This part closes the top of a 66 g toy quadcopter and holds its motors down. Measured from the centre of the seam with the lower shell, y forward, four 7 mm motor cans stand at the corners of a 76 mm square, their tops 12.3 mm up; the propellers' hubs start at 14.9 mm. A guard sits on each motor housing: its ring needs a 9.4 mm neck above a shoulder at 7.5 mm, and two 2.8 mm wide clips, square to the arm, hook under edges at 3 mm. Four 1.4 mm screws come up 38 mm out on the diagonals, through 3.4 mm recesses 0.6 mm deep in the lower shell. At (8.6, 0) an 8 mm foam ring round a barometer must be pressed down to 2.7 mm. The seam also crosses a 3 mm tail lamp and, in the nose, an eared socket 6.6 mm wide whose top is at 2.4 mm. The guard passes on bumps of 10 N; 100,000 are needed a year.

Everything inside this shell is reached from the seam, so it is one ABS moulding parted there, with 1 mm walls. The body is a low dome 11.2 mm high that flows into four tapering arms.

Each arm ends in a pod, 12 mm across at the seam. Its cap stops the can at 12.3 mm, so thrust pulls the motor against solid plastic, and a 3.2 mm eye lets the shaft out. A funnel inside leads the can into the neck when the shells close. Notches in the pod's rim give the guard's clips their edges, and the core forms them without slides.

The screw bosses reach 0.6 mm past the seam into their recesses, which locates the two shells before a screw is driven. Their pilot holes are 1.1 mm for the 1.4 mm thread. A blind tube, 6.2 mm across at its end, presses the foam ring and roofs the barometer against rotor wash. Half seats at nose and tail take the socket and the lamp. Left solid from the socket's top to the dome, 11 mm wide and up to 5 mm high, the nose block would be nearly three times as thick as the walls, leave a sink mark in the skin and slow the moulding. So it ends 1 mm behind the grooves for the socket's ears and is cored out above them from the seam, which leaves walls of about 1 mm, whose edges still bear on the socket at front and rear. The flanks of the grooves stay, since they hold the socket while the battery is plugged in and pulled out; those in front are 2 mm thick, as is the joint where the rear wall runs into the dome, and a faint sink may show beside the socket's mouth and in the skin above it.

CAD program (FreeCAD, mm):

```python
"""Upper shell. The seam, from which the brief measures heights, lies at z = 29."""

import math
import FreeCAD as App
import Part
from FreeCAD import Vector

DRAFT = 1  # degrees
PLAY = 0.15  # a side, where moulded pieces slide or drop together
SMALL_PILOT = 1.1
SMALL_BOSS = 3.2
SPIGOT = 0.6  # depth by which a screw boss enters its partner and locates it
MOTOR_SPACING = 76
ARM_R = MOTOR_SPACING / math.sqrt(2)
ROTORS = {"front right": (45, 1, -8), "front left": (135, -1, 22), "rear left": (225, 1, -3), "rear right": (315, -1, 35)}
WALL = 1
SEAM_Z = 29
UPPER_ROWS = [(SEAM_Z, 24.5, 28, 7, 53, 4.3), (31, 24.2, 27.7, 6.7, 52, 3.9), (33, 23.5, 27, 6.3, 46.5, 3.2), (35, 22.2, 25.5, 6, 38, 2.9),
              (37, 20, 22.5, 5.5, 29.5, 2.7), (38.7, 16.5, 17.7, 4.7, 21, 2.3), (39.8, 11.5, 11.8, 3.4, 12.6, 1.7), (40.2, 7, 7, 2.2, 7.2, 1.1)]
ARM_FLOOR_Z = 26
ARM_SCREW_R = 38
ARM_CORE_Z = 34
POD_D = 12
POD_SHOULDER_Z, POD_NECK_D, POD_TOP_Z, POD_CROWN, POD_EYE_D = 36.5, 9.4, 43.2, 2.6, 3.2
MOTOR_D = 7
MOTOR_L = 20
MOTOR_Z = 21.3
CLIP_W = 3
BARB_Z = 32
BOARD_T = 1
FLIGHT_Z = SEAM_Z + 0.25
BAROMETER_AT = (8.6, 0)
FOAM_D, FOAM_BORE, FOAM_T, FOAM_SQUEEZE = 8, 3.8, 2, 0.55
LAMP_D = 3
LAMP_Y = -19.5
BT_SOCKET = (6.6, 6.5, 4.4)
SNOUT_L = 4.55  # its rear wall, 1 mm thick, is the rear flank of the grooves for the socket's ears
POWER_Y, POWER_Z, POWER_EAR = 26, ARM_FLOOR_Z + WALL, (1, 1.2)  # mouth and underside of the lead's socket, and its ears


def polar(r, angle, z=0):
    return Vector(r * math.cos(math.radians(angle)), r * math.sin(math.radians(angle)), z)


def lean(height):
    """What a drafted wall of that height leans."""
    return abs(height) * math.tan(math.radians(DRAFT))


def post(d, root, tip):
    """A drafted round about z, d across at its tip."""
    wide, low = d / 2 + lean(tip - root), min(root, tip)
    r1, r2 = (wide, d / 2) if root < tip else (d / 2, wide)
    return Part.makeCone(r1, r2, abs(tip - root), Vector(0, 0, low))


def bore(d, mouth, floor, lead, drafted=False):
    """A hole about z, with a lead-in at its mouth; a drafted one is d across half way down."""
    way, more = math.copysign(1, floor - mouth), 0.35 * lean(floor - mouth) * drafted
    wall = [(d / 2 + more + lead, mouth), (d / 2 + more, mouth + way * lead)] if lead else [(d / 2 + more, mouth)]
    return turned([(0, mouth), *wall, (d / 2 - more, floor), (0, floor)])


def turned(points):
    """A solid of revolution about z through (radius, height) points."""
    corners = [Vector(r, 0, z) for r, z in points]
    face = Part.Face(Part.makePolygon(corners + corners[:1]))
    return face.revolve(Vector(0, 0, 0), Vector(0, 0, 1), 360)


def outline(width, length, z, radius=0):
    """A rectangle about z, with rounded corners if it has a radius."""
    x, y = width / 2 - radius, length / 2 - radius
    corners = [Vector(x, y, z), Vector(-x, y, z), Vector(-x, -y, z), Vector(x, -y, z)]
    if not radius:
        return Part.makePolygon(corners + corners[:1])
    arcs = [Part.ArcOfCircle(Part.Circle(c, Vector(0, 0, 1), radius), i * math.pi / 2, (i + 1) * math.pi / 2)
            for i, c in enumerate(corners)]
    edges = []
    for arc, following in zip(arcs, arcs[1:] + arcs[:1]):
        edges += [arc.toShape(), Part.LineSegment(arc.EndPoint, following.StartPoint).toShape()]
    return Part.Wire(edges)


def block(width, length, root, tip, radius=0, taper=DRAFT):
    """A drafted block about z, width x length at its root."""
    inset = abs(tip - root) * math.tan(math.radians(taper))
    end = outline(width - 2 * inset, length - 2 * inset, tip, radius - inset if radius else 0)
    return Part.makeLoft([outline(width, length, root, radius), end], True, True)


def at_arms(shape, r):
    """Copies of a shape on the four arms, x pointing outward."""
    return [shape.translated(Vector(r, 0, 0)).rotated(Vector(0, 0, 0), Vector(0, 0, 1), angle) for angle, _, _ in ROTORS.values()]


def star(row, inset=0, rise=0):
    """One contour of the body with its four arms."""
    z, flank, root, root_w, tip, tip_w = row
    shoulder = polar(flank * 1.01, 30)
    side = [(tip, tip_w), ((root + tip) / 2, (root_w + tip_w) / 2), (root, root_w), (shoulder.x, shoulder.y)]
    arm = [Vector(u, -v, 0) for u, v in reversed(side)] + [Vector(tip + tip_w / 4, 0, 0)] + [Vector(u, v, 0) for u, v in side] + [polar(flank, 45)]
    poles = [App.Rotation(Vector(0, 0, 1), angle).multVec(p) for angle, _, _ in ROTORS.values() for p in arm]
    ways = [(b - a).normalize() for a, b in zip(poles[-1:] + poles, poles[1:] + poles[:1])]
    poles = [p + Vector(-w.y, w.x, 0) * inset + Vector(0, 0, z + rise) for p, w in zip(poles, ways)]
    poles = poles[2:] + poles[:2]
    knots = [float(i) for i in range(len(poles) + 1)]
    curve = Part.BSplineCurve()
    curve.buildFromPolesMultsKnots(poles, [1] * len(knots), knots, True, 3)
    return Part.Wire([curve.toShape()])


def hull(depth=0):
    """Body and arms above the seam, that deep under the skin."""
    return Part.makeLoft([star(row, 0.9 * depth, -depth) for row in UPPER_ROWS], True, False, False, 8)


def pod_cap():
    """Outside of a pod above the seam."""
    shoulder, neck = POD_D / 2 - 2 * lean(POD_SHOULDER_Z - SEAM_Z), POD_NECK_D / 2
    rim = neck - lean(POD_TOP_Z - POD_SHOULDER_Z)
    draft = math.radians(DRAFT)
    setback = POD_CROWN / math.tan((math.pi / 2 + draft) / 2)
    centre = Vector(rim - setback, 0, POD_TOP_Z - POD_CROWN)
    low = Vector(rim + setback * math.sin(draft), 0, POD_TOP_Z - setback * math.cos(draft))
    middle = centre + (Vector(rim, 0, POD_TOP_Z) - centre).normalize() * POD_CROWN
    high = Vector(rim - setback, 0, POD_TOP_Z)
    sides = Part.makePolygon([high, Vector(0, 0, POD_TOP_Z), Vector(0, 0, SEAM_Z), Vector(POD_D / 2, 0, SEAM_Z),
                              Vector(shoulder, 0, POD_SHOULDER_Z), Vector(neck, 0, POD_SHOULDER_Z), low])
    section = Part.Wire(sides.Edges + [Part.Arc(low, middle, high).toShape()])
    return Part.Face(section).revolve(Vector(0, 0, 0), Vector(0, 0, 1), 360)


def pod_cap_room():
    """Room for the top of the motor, with a funnel that leads it into the neck."""
    wide, can, step = POD_D / 2 - WALL, MOTOR_D / 2 + 0.05, POD_SHOULDER_Z - WALL
    top = MOTOR_Z + MOTOR_L
    return turned([(0, SEAM_Z - 2), (wide + 2 * lean(2), SEAM_Z - 2), (wide - 2 * lean(step - SEAM_Z), step), (can + 0.5, step), (can + lean(top - step), step + 0.4), (can, top), (0, top)])


def clip_windows():
    """Notches in a pod's cap under which the cage's clips catch."""
    return [block(CLIP_W + 0.5, 3.6, SEAM_Z - 1, BARB_Z).translated(Vector(0, side * POD_D / 2, 0)) for side in (1, -1)]


def snout(end, taper):
    """From the seam to the height end, the block in the nose that holds the power lead's socket."""
    solid = block(BT_SOCKET[0] + 2 * (POWER_EAR[0] + WALL + PLAY), SNOUT_L, SEAM_Z, end, 1, taper)
    return solid.translated(Vector(0, POWER_Y - 0.4 - SNOUT_L / 2, 0))


def snout_core():
    """Hollow of that block, from the rear of the socket's ears forward; above the socket it leaves only walls, and it draws from the seam through the grooves."""
    rear = POWER_Y - (BT_SOCKET[1] + POWER_EAR[1]) / 2
    return block(BT_SOCKET[0] + 2 * POWER_EAR[0], SNOUT_L, SEAM_Z - 1, SEAM_Z + 11).translated(Vector(0, rear + SNOUT_L / 2, 0))


def socket_seat():
    """Seat of that socket, with grooves for its ears."""
    width, length, height = BT_SOCKET
    blocks = []
    for end in (POWER_Z, POWER_Z + height + 0.05):
        blocks += [block(width + 0.2, length + 4, SEAM_Z, end), block(width + 2 * POWER_EAR[0] + 0.2, POWER_EAR[1] + 0.2, SEAM_Z, end)]
    return blocks[0].multiFuse(blocks[1:]).translated(Vector(0, POWER_Y - length / 2, 0))


def lamp_hole():
    return Part.makeCylinder(LAMP_D / 2 + 0.08, 5, Vector(0, LAMP_Y - 2, SEAM_Z), Vector(0, -1, 0))


foam_top = FLIGHT_Z + BOARD_T + FOAM_T - FOAM_SQUEEZE
bosses = at_arms(post(SMALL_BOSS, SEAM_Z + 8, SEAM_Z - SPIGOT), ARM_SCREW_R)
# a blind tube presses on the foam ring and roofs the barometer
tube = post(FOAM_D - 1.8, SEAM_Z + 12, foam_top).cut(post(FOAM_BORE + 0.4, foam_top, SEAM_Z + 12))
tube = tube.translated(Vector(*BAROMETER_AT, 0))
holder = snout(SEAM_Z + 10, -DRAFT).cut(snout_core())
inside = tube.multiFuse([*bosses, holder]).common(hull(WALL * 0.6))

shell = hull().multiFuse([*at_arms(pod_cap(), ARM_R), snout(POWER_Z + BT_SOCKET[2] + WALL, DRAFT)])
shell = shell.cut(hull(WALL))
shell = shell.fuse(inside)
for room in [pod_cap_room(), *clip_windows()]:
    shell = shell.cut(at_arms(room, ARM_R))
shell = shell.cut(at_arms(bore(POD_EYE_D, POD_TOP_Z + 1, POD_SHOULDER_Z, 0), ARM_R))
shell = shell.cut(at_arms(bore(SMALL_PILOT, SEAM_Z - SPIGOT, ARM_CORE_Z, 0.15, True), ARM_SCREW_R))
shell = shell.cut(socket_seat()).cut(lamp_hole())

result = shell.removeSplitter()
Part.show(result)
```
